Two interchangeable end shields, 8,000 a year, carry the armature of a frameless motor that runs in an oil tank. Each centres a 70 mm stator, whose winding heads are 61 mm outside, 43 mm inside and 16 mm long, and holds a 10 × 26 × 8 mm ball bearing. The air gap is only 0.3 mm. At one end a pump locates on the shield's outer face with a spigot of 19.97 mm, 2 mm long. At the other, a wave washer between bearing and shoulder takes up 1 mm of end float. Four M4 rods, 22.5 mm to each side of the axis and 32.5 mm above and below it, clamp the stack. The tank is 76 mm wide and 80 mm high inside. In each corner a tie rod's port, 12.8 mm across, stands into it, centred 33.5 mm to the side of the axis and 35.5 mm above or below it. Oil and the 230 V motor leads must get past the shield, and the motor needs an earth screw.

With 0.3 mm of air gap, bearing, stator and pump must share one axis. I die-cast a cup in A380, then face its outer side, turn it round and bore all three seats from the open end in one chucking.

- **Stator register:** 70.04 mm, 3 mm deep.
- **Bearing seat:** 26.01 mm in a 34 mm hub, loose enough for the outer ring to slide as the shaft warms.
- **Outer bore:** 20 mm. It takes the pump's spigot, and its 3 mm lip is the bearing's shoulder.
- **Length:** 27 mm. Less the 3 mm register, the 16 mm winding head and the 4 mm disc, 4 mm stays free between winding and disc.
- **Outside:** 74.6 mm, which leaves 0.7 mm to each side of the tank. The rods lie 39.5 mm from the axis, beyond that round, so four small ears carry their holes. Rounded to 4.5 mm about the rods, they clear the ports in the tank's corners by 0.5 mm.

Four 11 mm windows in the disc let oil and leads through. On sharp edges the 230 V leads can chafe through to metal, and facing leaves the outer ones sharper still. So I round the edges: the outer ones to 1 mm after facing, the inner ones to 0.4 mm in the die, which is all that the hub's foot leaves room for. A tapped M4 hole takes the earth screw; it is drilled in every shield, so that either fits either end.

CAD program (CadQuery, mm):

```python
"""Motor shield. Z runs along the shaft, from the shield's outer face into the motor, and X points up:
a place y to the side of the axis and z above it is (z, -y) here."""

import math
import cadquery as cq

PUMP_SPIGOT = (20, 2)
STATOR_D = 70
BEARING = (10, 26, 8)                           # 6000
SHIELD_D = 74.6
SHIELD_L = 27
SHIELD_DISC = 4
SHIELD_RIM = 3
SHIELD_LIP = 3
SHIELD_HUB = 34
SHIELD_WINDOW, MOTOR_ROD_AT, EAR_D = (11, 24.5), (22.5, 32.5), 9
MOTOR_EARTH_Z = 25
WINDOW_ROUND = (1, 0.4)                         # of the windows' outer and inner edges, so that the leads don't chafe


def turned(outside):
    """A solid round piece about Z: its outline as (diameter, z), with z rising."""
    points = [(0, outside[0][1]), *[(d / 2, z) for d, z in outside], (0, outside[-1][1])]
    return cq.Workplane("XZ").polyline(points).close().revolve(360, (0, 0, 0), (0, 1, 0))


def corners(y, z):
    return [(y, z), (-y, z), (-y, -z), (y, -z)]


HUB_L = SHIELD_LIP + BEARING[2] + 1.5
MOTOR_RODS = [(z, -y) for y, z in corners(*MOTOR_ROD_AT)]
BEARING_SEAT = BEARING[1] + 0.01                # H7: the outer rings can slide
SHIELD_BORE = [(PUMP_SPIGOT[0], 0), (PUMP_SPIGOT[0], SHIELD_LIP), (BEARING_SEAT, SHIELD_LIP), (BEARING_SEAT, HUB_L - 0.5), (BEARING_SEAT + 1, HUB_L)]
SHIELD_REGISTER = [(STATOR_D + 0.04, SHIELD_L - SHIELD_RIM), (STATOR_D + 0.04, SHIELD_L - 0.4), (STATOR_D + 0.84, SHIELD_L)]


def window_edges(shield, z):
    """The windows' edges at this height."""
    return shield.edges("%CIRCLE").filter(
        lambda e: abs(e.Center().z - z) < 0.01 and 0 < e.radius() - SHIELD_WINDOW[0] / 2 < 0.4
    )


def make_motor_shield():
    shield = turned([(SHIELD_D, 0), (SHIELD_D - 1, SHIELD_L), (STATOR_D - 2.4, SHIELD_L), (STATOR_D - 3.8, SHIELD_DISC + 1), (STATOR_D - 5.8, SHIELD_DISC),
                     (SHIELD_HUB + 2.6, SHIELD_DISC), (SHIELD_HUB + 0.6, SHIELD_DISC + 1), (SHIELD_HUB, HUB_L)])

    for x, y in MOTOR_RODS:                                                              # four ears for the motor's rods
        ear = (
            cq.Workplane("XY")
            .center(x * 0.93, y * 0.93)
            .slot2D(0.14 * math.hypot(x, y) + EAR_D, EAR_D, math.degrees(math.atan2(y, x)))
            .extrude(SHIELD_DISC, taper=2)
        )
        shield = shield.union(ear)

    window = cq.Solid.makeCone(SHIELD_WINDOW[0] / 2, SHIELD_WINDOW[0] / 2 + 0.4, SHIELD_DISC + 3)
    windows = (                                                                          # oil and the leads pass these windows
        cq.Workplane("XY", origin=(0, 0, -1))
        .polarArray(SHIELD_WINDOW[1], 45, 360, 4)
        .eachpoint(lambda loc: window.moved(loc), True)
    )
    shield = shield.cut(windows)
    shield = window_edges(shield, SHIELD_DISC).fillet(WINDOW_ROUND[1])
    shield = window_edges(shield, 0).fillet(WINDOW_ROUND[0])

    shield = shield.cut(turned(SHIELD_BORE)).cut(turned(SHIELD_REGISTER))

    motor_rods = cq.Workplane("XY").pushPoints(MOTOR_RODS).circle(4.5 / 2).extrude(SHIELD_DISC + 1)
    earth_screw = cq.Workplane("XY").center(MOTOR_EARTH_Z, 0).circle(4 / 2).extrude(SHIELD_DISC + 2)
    return shield.cut(motor_rods).cut(earth_screw)


result = make_motor_shield()
```
